- Gives a drone's carbon leg tube a screwed end, so that the leg comes off for repair.
- Datum: the stop face inside the leg's socket; "in" is toward the body, "out" toward the foot.
- Socket: M10 x 1.5 thread, 17 mm deep inward; a ø12.04 bore, 13.5 mm deep outward, in which the tube itself must stand. An M3 lock screw comes in from the side, 2 mm inward of the stop.
- Tube: 12 x 10 mm, with a hole for an M2.5 screw 24.5 mm outward of the stop.
- A hard landing pushes along the leg with about 150 N and bends the tube with 19 N m at the socket's mouth.
- Mud and rain. 320 a year.

The tube takes the bending in the socket's bore, so this piece has to pass the push and hold the leg in. It is turned from solid 7075, bond end first, and anodised.

A shoulder, 11.8 mm across and 1.5 mm thick, sits between the tube's end and the stop, so landing loads go straight through it and not through the thread.

Outward, a 9.9 mm plug runs 39 mm into the tube and leaves 0.05 mm all round for adhesive. A cross hole tapped M2.5 takes the tube's screw, which backs up the bond when the leg is twisted in or out.

Inward, the M10 thread is 10.5 mm long with its lead-in. It stops 4 mm short of the shoulder, where the piece is reduced to 8 mm. The lock screw bears on this neck, so it can't damage the thread.

The part in build123d (millimetres):

```python
"""Leg ferrule. Z runs out toward the foot; the socket's stop face lies at z = 20.5."""

import functools
from build123d import *

LEG_PIN_Z = 45
LEG_STOP_Z = 20.5
LEG_TUBE_Z = 22
LEG_NECK_R = 4  # behind the ferrule's thread; the lock screw's tip bears on it
LEG_FERRULE_OUT = [(4, 6), (5, 7), (5, 16.5), (LEG_NECK_R, 16.5), (LEG_NECK_R, LEG_STOP_Z), (5.9, LEG_STOP_Z), (5.9, LEG_TUBE_Z), (4.95, LEG_TUBE_Z), (4.95, 60), (4.4, 61)]


def turned(outside, inside=()):
    """A profile revolved about Z; without an inside it is solid."""
    back = list(reversed(inside)) or [(0, z) for r, z in (outside[-1], outside[0]) if r]
    with BuildPart() as piece:
        with BuildSketch(Plane.XZ):
            Polygon(*outside, *back, align=None)
        revolve(axis=Axis.Z)
    return piece.part


def cross_hole(d, z):
    with BuildPart() as hole:
        with Locations((0, 0, z)):
            Cylinder(d / 2, 60, rotation=(90, 0, 0))
    return hole.part


@functools.cache
def make_leg_ferrule():
    with BuildPart() as ferrule:
        add(turned(LEG_FERRULE_OUT))
        add(Rot(0, 0, 90) * cross_hole(2.5, LEG_PIN_Z), mode=Mode.SUBTRACT)
    return ferrule.part


result = make_leg_ferrule()
```
